Copper wire is wound round the eighteen teeth of a steel stator pack, and at the pack's ends it must not touch the steel. Design the piece that lies on the end face. The same piece should serve both ends: 6,000 a year.

All radii are from the shaft's axis. The core's yoke ends at radius 52 mm. The teeth are 11 mm wide and run out to radius 86 mm, where their wider tips begin. Paper liners, 0.3 mm thick, cover the slot walls and end flush with the steel.

At one end, M6 bolt heads reach out to radius 49 mm. At the other, the pack sits on a pedestal of radius 50.1 mm.

The wire is 1.6 mm thick and is pulled tight round each tooth. The winding gives up to 650 V unloaded, and this spot may reach about 130 °C.

Eighteen loose caps would have to be placed one by one, so one ring joins them all. It is moulded in glass-filled nylon, PA6-GF30, 2.5 mm thick, flat underneath and without undercuts.

The ring's bore is 101.4 mm. That clears the pedestal by 0.6 mm and the bolt heads by more, so one piece fits either end. Its outside, 107.6 mm, covers the yoke's edge and the liners there.

The arms are 11.6 mm wide: the tooth plus a liner on each side, so that the paper's edges are covered too. They end at radius 85.5 mm, half a millimetre short of the tooth tips. Their upper long edges are rounded to 2 mm, so the tight wire bends round nylon and not over a stamped corner.

130 °C is about the limit for this nylon in long use. The temperature must be measured at full load.

CAD program (FreeCAD, mm):

```python
"""End insulator."""

import FreeCAD as App
import Part
from FreeCAD import Vector

STATOR_D = 180
YOKE_D = 104
TEETH = 18
TOOTH_W = 11
SHOE_T = 4
LINER_T = 0.3
INSULATOR_T = 2.5

tooth_w = TOOTH_W + 2 * LINER_T
tooth = Part.makeBox(
    (STATOR_D - YOKE_D) / 2 - SHOE_T,
    tooth_w,
    INSULATOR_T,
    Vector(YOKE_D / 2 - 0.5, -tooth_w / 2, 0),
)
top_edges = [
    e
    for e in tooth.Edges
    if e.BoundBox.ZMin > INSULATOR_T / 2 and e.BoundBox.XLength > 1
]
tooth = tooth.makeFillet(2, top_edges)

ring = Part.makeCylinder((YOKE_D + 3.6) / 2, INSULATOR_T).cut(
    Part.makeCylinder((YOKE_D - 2.6) / 2, INSULATOR_T)
)
teeth = [
    tooth.rotated(Vector(0, 0, 0), Vector(0, 0, 1), i * 360 / TEETH)
    for i in range(TEETH)
]
result = ring.multiFuse(teeth).removeSplitter()
Part.show(result)
```
